The inlet check valve of a sauce pump lies in a horizontal pipe of 42 mm bore, and its steel poppet needs a guide and a stop that staff can take out by hand and wash. Measured inwards from the pipe's joint face, there is a recess 46 mm wide and 3 mm deep, covered by a gasket of 42 mm bore; the poppet's 28 mm head moves from just outside the face to between 7.4 and 8.9 mm, its 9.6 mm shoulder from 13.4 to 22.4 mm, where it must stop, and its 5.8 mm stem runs ahead, while a spring 12 mm across needs its far seat at 22.4 mm too. Suction and spring load the stop with up to 70 N, no grease is allowed, products reach 50 °C, and 200 are made a year.

Acetal lets the steel stem slide without grease, and the loads are small. The guide is turned, with rim and stem bore in one chucking so that the stem runs central.

A rim 45.8 mm across and 3 mm thick fills the recess, and the gasket keeps it there. With the joint open, a finger hooks the cage out.

One floor, 22.4 mm in, stops the shoulder and seats the spring. A pocket 12.6 mm wide and 3 mm deep keeps the spring central, as it lies on its side. Behind the floor, 6 mm of acetal guides the stem in a 6 mm hole.

Three flutes open the cage from 6 mm inwards and leave three legs. The open poppet's head stands beyond that 6 mm ring, so product leaves sideways through the windows and on past the hub. Each leg is about 9 × 2.5 mm and sees 70 / 3 / 22 = 1 N/mm² of tension. The rim rests on the recess's floor about 3.7 mm outside the legs' middle, which bends them too: 70 / 3 × 3.7 / (9 × 2.5² / 6) = 9 N/mm², if the ring took none of it. Acetal still bears about 40 N/mm² at 50 °C.

CAD program (OpenSCAD, mm):

```openscad
// Inlet guide. An open cage on three legs. Its ring lies under the gasket at the pipe's mouth, where a finger hooks it out

$fn = 96;

eps = 0.01;
EDGE = 0.3;  // chamfer on machined edges
JOINT_GAP = 1.6;
STEM_D = 6;
GUIDE_PLAY = 0.2;
GUIDE_RIM = 3;
GUIDE_H = 6;
GUIDE_TOP = 30;
GUIDE_HUB = 16;
VANES = 3;

// the inlet's guide
CAGE_SEAT = 46;
CAGE_D = 39;
CAGE_BORE = 34;
CAGE_L = GUIDE_TOP - JOINT_GAP;
CAGE_RING = 6;
CAGE_FLUTE_R = 20;

SPRING_D = 12;
POCKET_D = SPRING_D + 0.6;
POCKET_H = 3;

rim_d = CAGE_SEAT - GUIDE_PLAY;
floor_z = CAGE_L - GUIDE_H;

module body() {
    rotate_extrude()
        polygon([
            // rim
            [CAGE_BORE / 2, 0],
            [rim_d / 2 - EDGE, 0],
            [rim_d / 2, EDGE],
            [rim_d / 2, GUIDE_RIM - EDGE],
            [rim_d / 2 - EDGE, GUIDE_RIM],
            // outer wall and top
            [CAGE_D / 2, GUIDE_RIM],
            [CAGE_D / 2, CAGE_L - EDGE],
            [CAGE_D / 2 - EDGE, CAGE_L],
            // stem hole, spring pocket and bore
            [STEM_D / 2, CAGE_L],
            [STEM_D / 2, floor_z + EDGE],
            [STEM_D / 2 + EDGE, floor_z],
            [POCKET_D / 2, floor_z],
            [POCKET_D / 2, floor_z - POCKET_H],
            [CAGE_BORE / 2, floor_z - POCKET_H]
        ]);
}

module flutes() {
    for (i = [0 : VANES - 1])
        rotate([0, 0, 180 / VANES + i * 360 / VANES])
            translate([GUIDE_HUB / 2 + CAGE_FLUTE_R, 0, CAGE_RING])
                cylinder(r = CAGE_FLUTE_R, h = CAGE_L - CAGE_RING + eps);
}

difference() {
    body();
    flutes();
}
```
